This is the fixed core of a 42,000 rpm turbopump, 100 a year. It holds the motor's stator and the upper bearing round a Ø22 shaft. Heights in mm run up from the lower bearing cup's seat; screws come in fours.

- Cup: Ø51.96 spigot, 16 long, with an O-ring; M4 on Ø66.
- Steel stator: Ø52, 57 to 102, gripped from 20 to 80 °C; windings Ø47, 12 longer each end.
- Bearing carrier: Ø42, 136 to 148, in rubber rings for a Ø42.2 bore; retainer on top, M3 on Ø55.
- Pump base: underside at 40, bore Ø84 H7 × 18, M5 on Ø104, face seal Ø88 to Ø94.5.
- Lead socket: sideways at 26, 26 square, M3 19.4 apart, Ø14 cup. Cup and base screws lie 45° from it.

Above 78 the rotor's drum, Ø109 inside, spins round it. Outside air presses it up: 0.1 MPa × 6,080 mm² = 610 N.

The stator must stay gripped up to 80 °C, so its seat is bored to Ø51.9, 0.1 mm under size. At 150 °C the aluminium opens by 51.9 × 23.6e-6 × 130 = 0.16 mm and drops over the stator. At 80 °C about 0.06 mm of grip remains.

The housing is turned from 6061-T6 bar, which also leads the motor's heat to the flange in the outside air. Stator seat and cup register come from one chucking, so the lower bearing lines up with the motor. A Ø49 pocket clears the upper windings.

Only a 10 mm pilot, Ø83.96, fits the base. Above it the barrel is Ø83, because the shrunk stator swells it by an estimated 0.07 mm, and it would jam in the pilot's 0.04 mm clearance.

The 40 mm flange has room for the socket on a milled flat. Its M5 heads are sunk 30 mm, with 10 mm of metal left to clamp. The carrier's seat is 12.1 mm deep, so the retainer cannot pinch the carrier.

The model, in build123d:

```python
"""Spindle housing."""

from build123d import *

PITCH = {3: 0.5, 4: 0.7, 5: 0.8, 6: 1, 8: 1.25, 10: 1.5, 12: 1.75, 16: 2}
CLEAR = {3: 3.4, 4: 4.5, 5: 5.5, 6: 6.6, 8: 9, 12: 13.5}
COUNTERBORE = {3: 6, 4: 8, 5: 9.5, 8: 14}
SPINDLE_FLANGE_D = 117
LEG_H = 108
SPINDLE_FLANGE_H = 40
SPINDLE_Z = LEG_H - SPINDLE_FLANGE_H
BARREL_D = 84
BARREL_TOP = 216
MOTOR_D = 52
MOTOR_Z = 125
MOTOR_L = 45
BARREL_PILOT_L, BARREL_RELIEF_D = 10, 83  # the barrel swells over the shrunk stator, so only a pilot below it fits the base
BEARING_W = 10
CARRIER_SEAT = 42.2
CARRIER_LIP = 2
CARRIER_PLAY = 0.1
MOTOR_SHRINK = 0.1  # the housing is shrunk onto the stator at 150 C, and still grips it at 80 C
SHAFT_WAY = 31
SOCKET_HOLES = 19.4
SOCKET_FLAT = 2
LEAD_WAY = 14.5
WINDING_ROOM = 16
REGISTER_PLAY = 0.04
CUT = Mode.SUBTRACT
UP = (Align.CENTER, Align.CENTER, Align.MIN)
WAYS = {"+x": ((0, 1, 0), (1, 0, 0)), "-x": ((0, -1, 0), (-1, 0, 0)), "+y": ((-1, 0, 0), (0, 1, 0)),
        "-y": ((1, 0, 0), (0, -1, 0)), "+z": ((1, 0, 0), (0, 0, 1)), "-z": ((1, 0, 0), (0, 0, -1))}
HERE = [Location()]


def spot(x=0, y=0, z=0, way="+z"):
    """A place whose z points along way; on upright faces its y points up."""
    return Location(Plane((x, y, z), *WAYS[way]))


def on(frames, places):
    """Each of the places, taken in each of the frames."""
    frames = frames if isinstance(frames, list) else [frames]
    return [f * p for f in frames for p in (places if isinstance(places, list) else [places])]


def corners(w, h, z=0):
    return [Pos(i * w / 2, j * h / 2, z) for i in (-1, 1) for j in (-1, 1)]


def circle_of(count, d, z=0, start=0, way="+z"):
    return [Rot(0, 0, start + k * 360 / count) * spot(d / 2, 0, z, way) for k in range(count)]


def brick(w, h, z0, z1, at=HERE, r=0, mode=Mode.ADD):
    with BuildSketch() as outline:
        RectangleRounded(w, h, r) if r else Rectangle(w, h)
    extrude([p * outline.face() for p in on(at, Pos(0, 0, z0))], z1 - z0, mode=mode)


def rod(d, z0, z1, at=HERE, mode=Mode.ADD):
    with Locations(*on(at, Pos(0, 0, z0))):
        Cylinder(d / 2, z1 - z0, align=UP, mode=mode)


def bore(d, z0, z1, at=HERE):
    rod(d, z0, z1, at, CUT)


def window(w, h, z0, z1, at=HERE, r=0):
    brick(w, h, z0, z1, at, r, CUT)


def outline_of(points):
    """A face through points (u, v), or (u, v, radius) for a rounded corner."""
    with BuildSketch() as outline:
        with BuildLine():
            Polyline(*[p[:2] for p in points], close=True)
        make_face()
        for u, v, radius in (p for p in points if len(p) == 3):
            fillet(outline.vertices().sort_by_distance((u, v, 0))[0], radius)
    return outline.face()


def turned(points, at=HERE, mode=Mode.ADD):
    """Revolves the profile (diameter, z) about z."""
    profile = Plane.XZ * outline_of([(p[0] / 2, *p[1:]) for p in points])
    with Locations(*on(at, HERE)):
        add(Solid.revolve(profile, 360, Axis.Z), mode=mode)


def drilled(d, depth, at):
    """Blind holes with the drill's point, going down from each place."""
    turned([(0, 0), (d, 0), (d, -depth), (0, -depth - 0.3 * d)], at, CUT)


def tapped(m, depth, at):
    drilled(round(m - PITCH[m], 1), depth + 3 * PITCH[m], at)
    bore(m, -depth, 0, at)


SPINDLE_SCREWS = circle_of(4, 104, 0, 45, "-z")
CUP_SCREWS = circle_of(4, 66, 0, 45, "-z")
RETAINER_SCREWS = circle_of(4, 55)
MOTOR_SOCKET, SOCKET_SCREWS = spot(0, SPINDLE_FLANGE_D / 2 - SOCKET_FLAT, 26, "+y"), corners(SOCKET_HOLES, SOCKET_HOLES)


def carrier_seat(mouth, floor):
    """The profile of a bearing carrier's bore, with a lead-in for its rubber rings."""
    return [(CARRIER_SEAT + 1, mouth), (CARRIER_SEAT, mouth - 1.4), (CARRIER_SEAT, floor)]


top, stop = BARREL_TOP - SPINDLE_Z, MOTOR_Z + MOTOR_L - SPINDLE_Z
seat, pilot = MOTOR_D - MOTOR_SHRINK, SPINDLE_FLANGE_H + BARREL_PILOT_L
floor = top - BEARING_W - CARRIER_LIP - CARRIER_PLAY
with BuildPart() as p:
    turned([(MOTOR_D + 1.5, 0), (SPINDLE_FLANGE_D - 2, 0), (SPINDLE_FLANGE_D, 1), (SPINDLE_FLANGE_D, SPINDLE_FLANGE_H),
            (BARREL_D - REGISTER_PLAY, SPINDLE_FLANGE_H), (BARREL_D - REGISTER_PLAY, pilot), (BARREL_RELIEF_D, pilot + 2),
            (BARREL_RELIEF_D, top - 1.5), (BARREL_RELIEF_D - 3, top), *carrier_seat(top, floor),
            (SHAFT_WAY, floor), (SHAFT_WAY, stop + WINDING_ROOM), (MOTOR_D - 3, stop + WINDING_ROOM), (MOTOR_D - 3, stop), (seat, stop), (seat, stop - MOTOR_L),
            (MOTOR_D, stop - MOTOR_L - 1), (MOTOR_D, 2)])
    bore(CLEAR[5], -SPINDLE_FLANGE_H, 0, SPINDLE_SCREWS)
    bore(COUNTERBORE[5], 10 - SPINDLE_FLANGE_H, 0, SPINDLE_SCREWS)
    tapped(4, 10, CUP_SCREWS)
    tapped(3, 8, on(Pos(0, 0, top), RETAINER_SCREWS))
    window(SPINDLE_FLANGE_D, 2 * SPINDLE_FLANGE_H, 0, 5, MOTOR_SOCKET)
    bore(LEAD_WAY, -34, 0, MOTOR_SOCKET)
    tapped(3, 7, on(MOTOR_SOCKET, SOCKET_SCREWS))

result = p.part
```
